A small robot stands on a pedestal, and this part joins the pedestal's column to the machine table.

- Column: square steel tube, 101.6 mm outside, 4.76 mm wall, upright on the common centre and closed at its top. The joint is permanent.
- Table: flat, with four M12 anchors at (±95, ±95) mm from that centre.
- Room on the table: 280 x 280 mm.
- Worst load: 700 N m of tilt in any direction, together with 98 N m about the vertical. The robot's accuracy depends on the foot not flexing.
- Indoors, dry; edges are touched during installation.
- 1,000 a year.

The foot spreads a tilting moment from a 101.6 mm tube to anchors 190 mm apart. A flat plate does that, and mild steel welds readily to the tube, so I cut it by laser and paint it after welding.

Tilt is hardest on the plate toward a corner, where a single anchor takes 700 / 0.269 = 2.6 kN, 63 mm outside the tube's corner. Spreading at 45 degrees, that load is carried by 125 mm of plate at the tube; at 12.7 mm thick that is 48 MPa, against a yield of 235 MPa. Stiffness decides the thickness: the corner bends about 0.07 mm, where a 6 mm plate would bend 0.7 mm and let the robot rock. At the worst load the robot still leans by about 0.5 mm in a metre of height.

The plate is 240 mm square, which leaves 18 mm of metal outside each 14 mm anchor hole. A 40 mm hole in the middle keeps the column open to the air while it is welded. Corners have an 8 mm radius, and all edges a 0.5 mm chamfer for the fitter's hands.

CAD program (FreeCAD, mm):

```python
"""Pedestal foot."""

import FreeCAD as App
import Part
from FreeCAD import Vector


def left_and_right(*points):
    """The points and their mirror images across the YZ plane."""
    return [(side * x, y) for x, y in points for side in (1, -1)]


EDGE_BREAK = 0.5  # the chamfer on cut edges that a hand meets
PEDESTAL_CORNER = 8
PEDESTAL_PLATE = 12.7
PEDESTAL_FOOT = 240
PEDESTAL_VENT = 40
ANCHORS = left_and_right((95, 95), (95, -95))
ANCHOR_HOLE = 14


def round_holes(d, points):
    return [Part.makeCylinder(d / 2, PEDESTAL_PLATE + 2, Vector(x, y, -1)) for x, y in points]


def pedestal_foot_blank():
    corner = Vector(-PEDESTAL_FOOT / 2, -PEDESTAL_FOOT / 2, 0)
    blank = Part.makeBox(PEDESTAL_FOOT, PEDESTAL_FOOT, PEDESTAL_PLATE, corner)
    uprights = [e for e in blank.Edges if abs(e.CenterOfMass.z - PEDESTAL_PLATE / 2) < 0.01]
    blank = blank.makeFillet(PEDESTAL_CORNER, uprights)
    holes = round_holes(ANCHOR_HOLE, ANCHORS) + round_holes(PEDESTAL_VENT, [(0, 0)])
    return blank.cut(holes)


plate = pedestal_foot_blank().Solids[0]
# the outlines and hole rims of the top and bottom faces
rims = [e for e in plate.Edges if abs(e.CenterOfMass.z - PEDESTAL_PLATE / 2) > 1]
plate = plate.makeChamfer(EDGE_BREAK, rims)

result = plate
Part.show(result)
```
